A forklift's traction battery, 1,012 kg in a steel tray 900 mm wide and 586 mm long, stands between two side plates 1,156 mm apart. It must not slide sideways in bends or bumps; reckon with its own weight, 10 kN, as a push to either side. Heights count from the battery floor: the tray's underside is at 12 mm, and on one side hoses run past from 90 mm upward. The plastic strips under the tray lie more than 225 mm from the middle of its length. One side plate is taken off for battery changes, and whatever blocks the tray there should go with it. That makes 400 pieces a year.

There are 128 mm between the tray and each side plate, and on one side only the lowest part is free of hoses. So the stop is a flat shelf, 12 mm thick, lying edge-on to the push. It is welded to the side plate, so on the removable side it comes away with the plate and the way out is clear.

It reaches 125 mm in and leaves 3 mm of play, so that the removable plate can be bolted on without jamming against the tray. It lies 20 to 32 mm above the floor, against the bottom of the tray's wall, where the tray is stiffest.

The shelf is 300 mm long at the tray and 400 mm at the weld, which spreads the push along the side plate and stays between the plastic strips. 10 kN on 300 x 12 mm is under 3 MPa. It is laser cut from S355, like the plate that it's welded to.

The part in build123d (millimetres):

```python
"""Battery stop. z counts from the ground, and the battery floor's top is at z = 215; x counts from the truck's middle."""

import math
from build123d import *

def sin(a): return math.sin(math.radians(a))


def tan(a): return math.tan(math.radians(a))


BODY_X = 588
SIDE_T = 10
BULKHEAD_T = 12
BATTERY, BATTERY_STOP_Z = (900, 586, 685), 235  # the tray's width, length and height; z of the stop's underside


def run(points, closed=True):
    """Lines through (u, v), with an arc at each corner that is given as (u, v, radius)."""
    spots, ends, edges = [Vector(*p[:2]) for p in points], [], []
    for k, here in enumerate(spots):
        if len(points[k]) == 2:
            ends.append((here, here))
            continue
        back, on = (spots[k - 1] - here).normalized(), (spots[(k + 1) % len(spots)] - here).normalized()
        half, r = back.get_angle(on) / 2, points[k][2]
        ends.append((here + back * (r / tan(half)), here + on * (r / tan(half))))
        edges.append(Edge.make_three_point_arc(ends[k][0], here + (back + on).normalized() * (r / sin(half) - r), ends[k][1]))
    edges += [Edge.make_line(a[1], b[0]) for a, b in zip(ends, ends[1:] + ends[:closed]) if (a[1] - b[0]).length > 1e-6]
    return Wire.combine(edges)[0]


def outline(*points, mode=Mode.ADD):
    add(Face(run(points)), mode=mode)


with BuildPart() as stop:
    with BuildSketch(Plane.XY.offset(BATTERY_STOP_Z)):
        outline((BODY_X - SIDE_T, -200), (BODY_X - SIDE_T, 200), (BATTERY[0] / 2 + 3, 150), (BATTERY[0] / 2 + 3, -150))
    extrude(amount=BULKHEAD_T)

result = stop.part
```
